- This pin anchors the cylinder of an excavator grapple between two side plates. A second one joins the grapple to the bucket link through steel bushes bored 40.
- Datum: the mid-plane between the plates, whose outer faces lie at ±123.
- Anchor bosses, bored 40, support the pin from 81 to 120 on either side.
- The cylinder's eye bears on it through bronze bushes, bore 40, from 30 to 75 on either side.
- A collar, bore 40.5, stands on the far plate from +123 to +147. An M10 bolt crosses it at +137 through 11 mm holes and must hold the pin.
- Either plate may be 0.9 over its thickness.
- Load: 85 kN from the eye, with slow rocking in grease and grit.
- It must be drawn out from the near side, even when rusted in.
- 300 a year.

Half the load, 42.5 kN, acts at the middle of each bush, 48 from the middle of its boss. A 40 mm pin then bends at 42,500 × 48 / 6,283 = 325 MPa. That calls for quenched and tempered 42CrMo4. The shank is turned, induction hardened against grit and ground to 39.9 for 0.1 of play.

The pin is 272 long under its head and ends flush with the collar. The 11 mm cross hole lies 10 from the tip, beyond the loaded length.

The head, 54 across and 10 thick, can't enter the bore. It stands 2 off the near plate, so the cross hole still lines up when both plates are 0.9 too thick.

A groove 3 wide and 1 deep under the head gives the grinding wheel its run-out, with rounded corners to ease the stress. An M16 thread, 20 deep from the head's face, takes a puller. The tip has a 2 mm chamfer to find the bores.

The model, in build123d:

```python
"""Frame pin. z = 0 is the underside of the head, at -125 from the mid-plane between the plates; the tip points to -z, toward the far plate."""

from math import cos, radians, sin, tan
from build123d import *

BORE = 40
PIN_D = BORE - 0.1
HEAD_D = 54
HEAD_H = 10
HEAD_GAP = 2  # under a head, so that the cross bolt enters with plates up to 0.9 over their thickness
CENTRE_D = 5  # 60 degree centre hole
PULLER, PULLER_MOUTH, PULLER_L, PULLER_DRILL_L = 16, 19, 20, 28  # M16 extractor thread, depth
LEAD = 1  # lead-in chamfer
UNDERCUT_W, UNDERCUT_R = 3, 1  # the grinding wheel's run-out under a head
BOLT_HOLE = 11
PLATE_T, INSIDE = 12, 111
OUTSIDE = INSIDE + PLATE_T
COLLAR_L = 24
COLLAR_BOLT = 14
TOP = (Align.CENTER, Align.CENTER, Align.MAX)


def half_section(outside, inside=None):
    """The section of a turned piece, from its outside and its bore as (diameter, z), both with z rising."""
    inside = inside or [(0, outside[0][1]), (0, outside[-1][1])]
    with BuildSketch(Plane.XZ) as sketch:
        Polygon(*[(d / 2, z) for d, z in outside + inside[::-1]], align=None)
    return sketch.sketch


def shaft(d, z0, z1, c0=LEAD, c1=LEAD):
    """A diameter from z0 to z1 with chamfered ends; a negative chamfer opens the mouth of a bore."""
    start = [(d - 2 * c0, z0), (d, z0 + abs(c0))] if c0 else [(d, z0)]
    end = [(d, z1 - abs(c1)), (d - 2 * c1, z1)] if c1 else [(d, z1)]
    return start + end


def bore(d, z0, z1, c0=LEAD, c1=LEAD):
    return shaft(d, z0, z1, -c0, -c1)


def groove(start, width, root, d):
    """The ring that a groove takes out of diameter d."""
    big, small = (d + 1, root) if root < d else (root, d - 1)
    return half_section(shaft(big, start, start + width, 0, 0), bore(small, start, start + width, 0, 0))


def radial(radius, z, angle=0):
    """A plane on the side of a turned piece, facing outward."""
    way = (cos(radians(angle)), sin(radians(angle)), 0)
    return Plane((radius * way[0], radius * way[1], z), x_dir=(0, 0, 1), z_dir=way)


def drilled(d, depth, drill_d=None, drill_depth=None):
    """The section of a blind hole below z = 0, ending in the point of a 140 degree drill."""
    drill_d, drill_depth = drill_d or d, drill_depth or depth
    steps = [(drill_d, -drill_depth), (drill_d, -depth)] if drill_depth > depth else []
    with BuildSketch(Plane.XZ) as sketch:
        Polygon((0, -drill_depth - drill_d / 2 * tan(radians(20))), *[(a / 2, z) for a, z in steps], (d / 2, -depth), (d / 2, 0), (0, 0), align=None)
    return sketch.sketch


CENTRE_L = CENTRE_D / 2 / tan(radians(30))


def pin_section(length, head, top, centre):
    """A pin whose head stands on z = 0, with a centre hole in its tip, and in its head if asked."""
    crown = [(HEAD_D, 0), (HEAD_D, head - (HEAD_D - top) / 2), (top, head)]
    return shaft(PIN_D, -length, 0, 2, 0) + crown, [(CENTRE_D, -length), (0, CENTRE_L - length)] + ([(0, head - CENTRE_L), (CENTRE_D, head)] if centre else [(0, head)])


FRAME_PIN_L = HEAD_GAP + 2 * OUTSIDE + COLLAR_L
BOLT_FROM_TIP = COLLAR_L - COLLAR_BOLT
FRAME_PIN = pin_section(FRAME_PIN_L, HEAD_H, HEAD_D - 6, False)


def turned(section, cross_holes=(), hole=BOLT_HOLE):
    """A plain turned piece, drilled across at the given heights."""
    with BuildPart() as part:
        revolve(half_section(*section), Axis.Z)
        for z in cross_holes:
            with Locations(radial(0, z)):
                Hole(hole / 2)
    return part.part


def blind_thread(d, depth, drill_d=None, drill_depth=None):
    with BuildPart() as part:
        revolve(drilled(d, depth, drill_d, drill_depth), Axis.Z)
    return part.part


def headed_pin(section, length):
    with BuildPart() as part:
        add(turned(section, [BOLT_FROM_TIP - length]))
        revolve(groove(-UNDERCUT_W, UNDERCUT_W, PIN_D - 2 * UNDERCUT_R, PIN_D), Axis.Z, mode=Mode.SUBTRACT)
        fillet(part.edges().filter_by(GeomType.CIRCLE).filter_by(lambda e: abs(e.radius + UNDERCUT_R - PIN_D / 2) < 0.01), UNDERCUT_R - 0.01)
    return part.part


with BuildPart() as part:
    add(headed_pin(FRAME_PIN, FRAME_PIN_L))
    with Locations((0, 0, HEAD_H)):
        add(blind_thread(PULLER, PULLER_L, PULLER - 2, PULLER_DRILL_L), mode=Mode.SUBTRACT)
        Cone(0, PULLER_MOUTH / 2, PULLER_MOUTH / 2, align=TOP, mode=Mode.SUBTRACT)

result = part.part
```
